- Sets a 19-inch controller panel back from the front leg of its frame. Four spacers serve each controller.
- Datum: the rear face of the leg's 6.35 mm front wall, on the axis of its 5.5 mm screw hole.
- The panel's front face lies 30.65 mm behind that face. Its slot there is 9 mm wide and 6.5 mm high.
- An M5 x 50 screw runs from the front through leg, spacer and panel to a nut.
- Room round the axis: the leg's side wall is 15.1 mm away, and a hand slot in the panel comes within 12.9 mm.
- Load: the screw's clamping force, and a quarter of a controller of about 9.5 kg, or 23 N, across the axis at the panel. The controller's mass lies behind the panel, so the lower spacers are also pressed.
- Indoor air, no bake. The yearly quantity is 160.

A plain sleeve is enough, since the screw clamps leg, spacer and panel into one stack. It is parted off 12 mm drawn bar in 6061-T6 and drilled 5.5 mm, which clears the M5 screw.

The length of 30.65 mm is the set-back itself, so it is the size to hold. Four sleeves of equal length keep the panel parallel to the legs.

The diameter comes from the panel's slot. With the screw in the middle, 12 mm laps the 9 mm slot by 1.5 mm on each side; a sleeve under 9 mm would bear only above and below it. It still leaves 9.1 mm to the leg's side wall and stays clear of the hand slot.

The controller's 23 N on each sleeve is small. It acts 30.65 mm from the leg, a moment of 0.7 N·m, which the clamped end faces carry.

CAD program (build123d, mm):

```python
"""Rack spacer."""

from build123d import *

FRAME_D = 530
ANGLE_T = 6.35
RACK_SPACER_D = 12
RACK_HOLE = 5.5
PANEL_Y = -228
RACK_SPACER_L = PANEL_Y + FRAME_D / 2 - ANGLE_T


def rounds(d, start, end, at=((0, 0),), plane=Plane.XY, mode=Mode.ADD):
    """Round bosses along the plane's normal."""
    with BuildSketch(plane.offset(start)) as sketch:
        with Locations(*at):
            Circle(d / 2)
    extrude(sketch.sketch, end - start, dir=plane.z_dir, mode=mode)


def holes(d, start, end, at=((0, 0),), plane=Plane.XY):
    rounds(d, start, end, at, plane, Mode.SUBTRACT)


d = RACK_SPACER_D
hole = RACK_HOLE
length = RACK_SPACER_L

with BuildPart() as part:
    rounds(d, 0, length)
    holes(hole, 0, length)

result = part.part
```
